A hot-melt nozzle at up to 250 °C docks against a water-cooled aluminium mould at every shot. This small part sits between them. It must seal, and it must keep heat out of the mould.

Measured from the nozzle's 14 mm shoulder: a spigot 6.1 mm in diameter stands out 5.5 mm, with a 2 mm melt orifice through it. The mould's seat is a 90° cone, 13 mm across at its mouth. The sealing end must stand 8 mm ahead of the shoulder and be 5 mm across, where the runner begins.

Docking force is up to 750 N, and melt pressure up to 35 bar. It should be replaceable at the machine. 120 a year, plus spares.

PTFE conducts heat poorly, sheds polyamide and withstands about 260 °C, so 250 °C leaves little in hand. It also creeps. The seat is therefore made as large as the mould allows. From 5 to 13 mm across it offers 113 mm², and 750 N gives 6.6 MPa. I treat the tip as a wearing part.

It is turned from rod, 14 mm across to match the shoulder and 8 mm long. The front is a 90° cone, 4.5 mm long, ending in the 5 mm face.

The bore is 5 mm in diameter and tapped M6 for 3.5 mm from its mouth, so the tip screws on cold. At 5.5 mm deep it bottoms on the spigot as well as on the shoulder, and docking force holds it home. That leaves 2.5 mm of plastic ahead of the metal, pierced by the same 2 mm orifice. The wall beside the spigot's end is still 1.8 mm, square to the cone.

A press fit on the plain spigot would not hold when hot. From 20 to 230 °C a 6 mm PTFE bore grows by about 0.18 mm and the brass spigot by 0.03 mm, so 0.1 mm of grip turns into 0.05 mm of play, and the tip can drop off or stay in the mould when the nozzle draws back. The thread overlaps by 0.5 mm on each side and loses less than 0.1 mm of that, so it still holds.

I ask the nozzle's designer to thread the spigot M6 to match, with a relief at the shoulder 1 mm wide and 4.6 mm in diameter, and the last 2 mm turned down to 4.8 mm. That leaves 2.5 turns of thread.

The part in CadQuery (millimetres):

```python
"""Nozzle tip."""

import cadquery as cq

NOZZLE_L = 54
NOZZLE_TIP = 5
ORIFICE = 2
TIP_D = 14
TIP_L = 8
TIP_SPIGOT = (6, 5.5)  # M6
TIP_THREAD, TIP_CORE = 3.5, 5  # the thread's length, and its core

TIP_AT = TIP_L - NOZZLE_L
TIP_OUTSIDE = [(NOZZLE_TIP / 2, -NOZZLE_L), (TIP_D / 2, (TIP_D - NOZZLE_TIP) / 2 - NOZZLE_L), (TIP_D / 2, TIP_AT)]


def make_nozzle_tip():
    """Only this touches the cold mould: about 50 K/W. The seat's 750 N keep it home against the melt.

    The nozzle's shoulder is at z = -46; the tip points to -z and ends at -54.
    """
    body = (
        cq.Workplane("XZ")
        .polyline([(0, -NOZZLE_L), *TIP_OUTSIDE, (0, TIP_AT)])
        .close()
        .revolve(360, (0, 0, 0), (0, 1, 0))
    )
    top = cq.Workplane("XY", origin=(0, 0, TIP_AT))
    return (
        body
        .cut(top.circle(TIP_SPIGOT[0] / 2).extrude(-TIP_THREAD))  # tapped M6: a press fit would be loose when hot
        .cut(top.circle(TIP_CORE / 2).extrude(-TIP_SPIGOT[1]))
        .cut(top.circle(ORIFICE / 2).extrude(-TIP_L))
    )


result = make_nozzle_tip()
```
